Two limit switches end the tilt of a welding positioner, and they need a mount on the outside of the far cheek. Origin on the tilt axis at the cheek's face: x rearward, y up, z outward.

- Cam on the trunnion: radius 41, lobe 45, from z 56 to 64.
- Switches: plungers point at the axis, one from 12° above the x direction, one from 102° below it. Each has two 5.2 mm holes, 85 from the axis and 12.5 to either side of its plunger line. Their backs lie at z 52.
- Cheek: M6 threads at (45, −150) and (90, −150).
- In the way: a bearing housing, 143 square, with a hub 112 across to z 40 and an inner ring 62.5 across to z 54.6; a reducer from x 140.

Turning the cam sets one trip point; the mount must allow for setting the other. 200 a year.

One sheet holds both switches, so their angle to each other is cut, not adjusted. It is 5 mm S235, laser-cut, bent twice into a step and zinc-plated. The foot lies on the cheek, and the face stands at z 47 to 52, 7 mm over the bearing's hub.

The face is L-shaped, because the bearing's inner ring reaches through its plane. Its inner edges stay 62 mm from the axis, clear of the ring, and meet in a 50 mm radius. The outer edge ends at x 112, 28 mm short of the reducer.

Two M5 threads take the lower switch, with six turns each in the 5 mm sheet. Turning the cam sets its trip point. The rearward switch is set after it, and has two slots 5.5 mm wide and 7.5 mm long, along its plunger line, with M5 washers and nuts behind the sheet and screws 5 mm longer than the lower switch's. They let that switch alone move 1 mm either way, which shifts its trip point by about 1.9° either way.

Slots in the foot, to slide the whole bracket along x, would not give this second setting. The switches' rollers meet opposite flanks of the lobe, so 1 mm of slide moves both trip points by about 1.6° the same way, just as turning the cam does, and the angle between them changes by less than 0.2°. The foot therefore has plain 6.6 mm holes.

The part in FreeCAD (millimetres):

```python
"""Switch bracket."""

import math
import FreeCAD as App
import Part
from FreeCAD import Vector

TILT_RANGE = 90
SKID_Y = 272
CHEEK_T = 10
CHEEK_OUT = SKID_Y + CHEEK_T / 2
CLEAR = {3: 3.4, 4: 4.5, 5: 5.5, 6: 6.6, 8: 9, 10: 11, 12: 13.5, 14: 15.5}


def polar(radius, angle, aside=0.0):
    c, s = math.cos(math.radians(angle)), math.sin(math.radians(angle))
    return (radius * c - aside * s, radius * s + aside * c)


UCF_INNER = (3, 54.6)
SHIM_T = 2
SIDE_OUT = 222
SHOULDER_END = CHEEK_OUT + UCF_INNER[0] - SHIM_T - SIDE_OUT
TRUNNION_END = SHOULDER_END + 55
CAM_T = 8
TRIP_ANGLE = 12
CAM_Z = SIDE_OUT + TRUNNION_END - CHEEK_OUT
SWITCH_T = 16
SWITCH_ANGLES = (-TILT_RANGE - TRIP_ANGLE, TRIP_ANGLE)
SWITCH_Z = CAM_Z + CAM_T / 2 - SWITCH_T / 2
SWITCH_EYES = [(85, -12.5), (85, 12.5)]
SWITCH_HOLES = [polar(x, angle, y) for angle in SWITCH_ANGLES for x, y in SWITCH_EYES]
HOLDER_T, HOLDER_SPAN, HOLDER_BEND, HOLDER_SET = 5, (25, 112), -125, 2  # HOLDER_SET is how far the rearward switch can slide in its slots in all
HOLDER_FACE = [(-45, HOLDER_BEND + 2 * HOLDER_T), (HOLDER_SPAN[1], HOLDER_BEND + 2 * HOLDER_T), (HOLDER_SPAN[1], 45, 5), (62, 45, 5), (62, -62, 50), (-45, -62, 5)]
HOLDER_FOOT = -165
HOLDER_HOLES = [(45, -150), (90, -150)]


def rod(d, z0, z1, at):
    return [Part.makeCylinder(d / 2, z1 - z0, Vector(x, y, z0)) for x, y in at]


def outline(corners):
    """A closed outline through corners (x, y), or (x, y, radius) where they are rounded."""
    points = [Vector(c[0], c[1], 0) for c in corners]
    runs = []
    for k, corner in enumerate(corners):
        p = points[k]
        if len(corner) == 2:
            runs.append([p])
            continue
        radius = corner[2]
        back = (points[k - 1] - p).normalize()
        ahead = (points[(k + 1) % len(points)] - p).normalize()
        half = back.getAngle(ahead) / 2
        inward = (back + ahead).normalize()
        setback = radius / math.tan(half)
        middle = p + inward * (radius / math.sin(half) - radius)
        runs.append([p + back * setback, middle, p + ahead * setback])
    edges = []
    for k, run in enumerate(runs):
        if len(run) == 3:
            edges.append(Part.Arc(*run).toShape())
        edges.append(Part.LineSegment(run[-1], runs[(k + 1) % len(runs)][0]).toShape())
    return Part.Face(Part.Wire(edges))


def pad(corners, z0, z1):
    return outline(corners).translated(Vector(0, 0, z0)).extrude(Vector(0, 0, z1 - z0))


def folded(line, t):
    """The section of sheet t thick along a middle line with square bends, each of inside radius t."""
    ways = [Vector(b[0] - a[0], b[1] - a[1], 0).normalize() for a, b in zip(line, line[1:])]
    sides = {1: [], -1: []}
    for k, (x, y) in enumerate(line):
        near = ways[max(k - 1, 0):k + 1]
        for side, corners in sides.items():
            corner = (x - side * t / 2 * sum(w.y for w in near), y + side * t / 2 * sum(w.x for w in near))
            corners.append(corner if len(near) == 1 else (*corner, t if near[0].cross(near[1]).z * side > 0 else 2 * t))
    return outline(sides[1] + sides[-1][::-1])


def slot(length, d, height):
    """A slot along x, length between its end centres."""
    x, r = length / 2, d / 2
    edges = [
        Part.LineSegment(Vector(-x, -r, 0), Vector(x, -r, 0)).toShape(),
        Part.Arc(Vector(x, -r, 0), Vector(x + r, 0, 0), Vector(x, r, 0)).toShape(),
        Part.LineSegment(Vector(x, r, 0), Vector(-x, r, 0)).toShape(),
        Part.Arc(Vector(-x, r, 0), Vector(-x - r, 0, 0), Vector(-x, -r, 0)).toShape(),
    ]
    return Part.Face(Part.Wire(edges)).extrude(Vector(0, 0, height))


HOLDER_LINE = [(HOLDER_FOOT, HOLDER_T / 2), (HOLDER_BEND + HOLDER_T / 2, HOLDER_T / 2), (HOLDER_BEND + HOLDER_T / 2, SWITCH_Z - HOLDER_T / 2), (HOLDER_BEND + 20, SWITCH_Z - HOLDER_T / 2)]

# the section is drawn in XY, then stood up with its x along Y and its y along Z
upright = App.Placement(Vector(HOLDER_SPAN[0], 0, 0), App.Rotation(Vector(1, 1, 1), 120))
sheet = folded(HOLDER_LINE, HOLDER_T).transformed(upright.toMatrix())
bracket = sheet.extrude(Vector(HOLDER_SPAN[1] - HOLDER_SPAN[0], 0, 0))
bracket = bracket.fuse(pad(HOLDER_FACE, SWITCH_Z - HOLDER_T, SWITCH_Z)).removeSplitter()

cuts = rod(5, SWITCH_Z - HOLDER_T, SWITCH_Z, SWITCH_HOLES[:2])  # the lower switch's threads
cuts += rod(CLEAR[6], 0, HOLDER_T, HOLDER_HOLES)
for x, y in SWITCH_HOLES[2:]:  # the rearward switch's slots, along its plunger line
    place = App.Placement(Vector(x, y, SWITCH_Z - HOLDER_T), App.Rotation(Vector(0, 0, 1), SWITCH_ANGLES[1]))
    cuts.append(slot(HOLDER_SET, CLEAR[5], HOLDER_T).transformed(place.toMatrix()))
bracket = bracket.cut(cuts)

result = bracket
Part.show(result)
```
